A worm shaft in a grease-filled iron housing runs in two taper roller bearings. The housing's open end needs closing.

- Bore: 35 H7, its mouth bevelled for 2 mm. It opens on a flat seat 51 mm high and 50 wide. The bore's axis is 26 mm below the seat's top edge, and only 22 mm from the side where the housing bolts against the machine's base. The base runs on past the seat there.
- A spacer ring rests on the outer bearing, its face 7.25 mm inside the seat. The part must press on it and hold the bearings' end play.
- The worm's thrust is 3.2 kN in use, and about 14 kN if the crank is hauled hard into a stop.
- The seat has four M5 tapped holes in a 33 mm square, centred on the bore.
- Coolant runs over the outside and must stay out; grease must stay in.
- Grease for the housing is to be pumped in here, through a standard M6 nipple.
- Quantity: 40 a year.

One piece does four jobs: stop, seal, lid and grease inlet. I turn it from C45 bar, mill the flange square and blacken it.

The spigot is 34.96 in diameter and 7.25 long, so it meets the spacer as the flange meets the seat. Grinding the spacer then sets the end play, and this part needs no fitting.

An O-ring of 31 × 2.5 sits in a groove 3.5 wide, which starts 2.25 from the flange. That puts it beyond the bore's 2 mm bevel, on the full diameter, and the bevel eases it in.

The flange is 43 mm square and 6 thick: enough for the 33 mm screw pattern, with 4.5 mm of seat to spare above it, 3.5 below and 6.5 on the side away from the base. The worst thrust is 14 / 4 = 3.5 kN a screw, about half an M5's preload. The nipple's M6 hole runs through the middle.

Beside the base a 44 mm flange has no room: 22 − 44 / 2 = 0. The play in the screw holes alone lets it turn until a corner stands 0.2 mm proud, and it then holds the housing off the base. So I keep the flange to 43 mm square, which leaves 0.5 mm there and still carries the screw heads.

The model, in build123d:

```python
"""Bearing cover. Holds the worm shaft's bearings and seals their bore."""

from build123d import *

RUN = 0.04  # running play, off the shaft
CLEAR = {5: 5.5, 6: 6.6, 8: 9, 10: 11, 12: 13.5}
COVER_SEAL = (31, 2.5)
ROLLER_OD = 35
ROLLER_T = 11.75
ROLLER_SHOULDERS = (-88, 97)
GEAR_COVER_AT, GEAR_COVER_W, GEAR_COVER_T, GEAR_COVER_PITCH = 118, 43, 6, 33  # its width clears the machine's base by 0.5
GEAR_COVER_CORNER = 5
GEAR_SEAL_Z = -4
SPACER_T = 2
DOWN = (Align.CENTER, Align.CENTER, Align.MAX)
GEAR_COVER_SCREWS = GridLocations(GEAR_COVER_PITCH, GEAR_COVER_PITCH, 2, 2).locations


def turn(*corners, mode=Mode.ADD):
    """Revolves a section of (radius, z) or (radius, z, corner radius) about z."""
    revolve(Plane.XZ * outline(*corners), Axis.Z, mode=mode)


def outline(*corners):
    """A face through (u, v) or (u, v, corner radius)."""
    with BuildSketch(mode=Mode.PRIVATE) as sketch:
        with BuildLine():
            Polyline([c[:2] for c in corners], close=True)
        make_face()
        for c in corners:
            if len(c) == 3:
                fillet(sketch.vertices().sort_by_distance((*c[:2], 0))[0], c[2])
    return sketch.sketch


def ring(outer, inner, z0, z1, edge=0.5):
    """A turned ring or, with no bore, a rod; its outer edges are broken."""
    r = outer / 2
    turn((inner / 2, z0), (r - edge, z0), (r, z0 + edge), (r, z1 - edge), (r - edge, z1), (inner / 2, z1))


def groove(r0, r1, z0, z1):
    turn((r0, z0), (r1, z0), (r1, z1), (r0, z1), mode=Mode.SUBTRACT)


def seal_groove(seal, z):
    """An O-ring's groove in a spigot."""
    r, cord = seal[0] / 2, seal[1]
    groove(r, r + cord, z - (cord + 1) / 2, z + (cord + 1) / 2)


def drill(places, d, depth, above=0):
    """Holes that run down the z of each place, from above over it."""
    with Locations(*[place * Pos(0, 0, above) for place in places]):
        Cylinder(d / 2, depth + above, align=DOWN, mode=Mode.SUBTRACT)


spigot = ROLLER_SHOULDERS[1] + ROLLER_T + SPACER_T - GEAR_COVER_AT
with BuildPart() as cover:
    with BuildSketch():
        RectangleRounded(GEAR_COVER_W, GEAR_COVER_W, GEAR_COVER_CORNER)
    extrude(amount=GEAR_COVER_T)
    ring(ROLLER_OD - RUN, 0, spigot, 1)
    seal_groove(COVER_SEAL, GEAR_SEAL_Z)
    drill(GEAR_COVER_SCREWS, CLEAR[5], 0, GEAR_COVER_T)
    drill([Pos(0, 0, GEAR_COVER_T)], 6, GEAR_COVER_T - spigot)  # for the grease nipple

result = cover.part
```
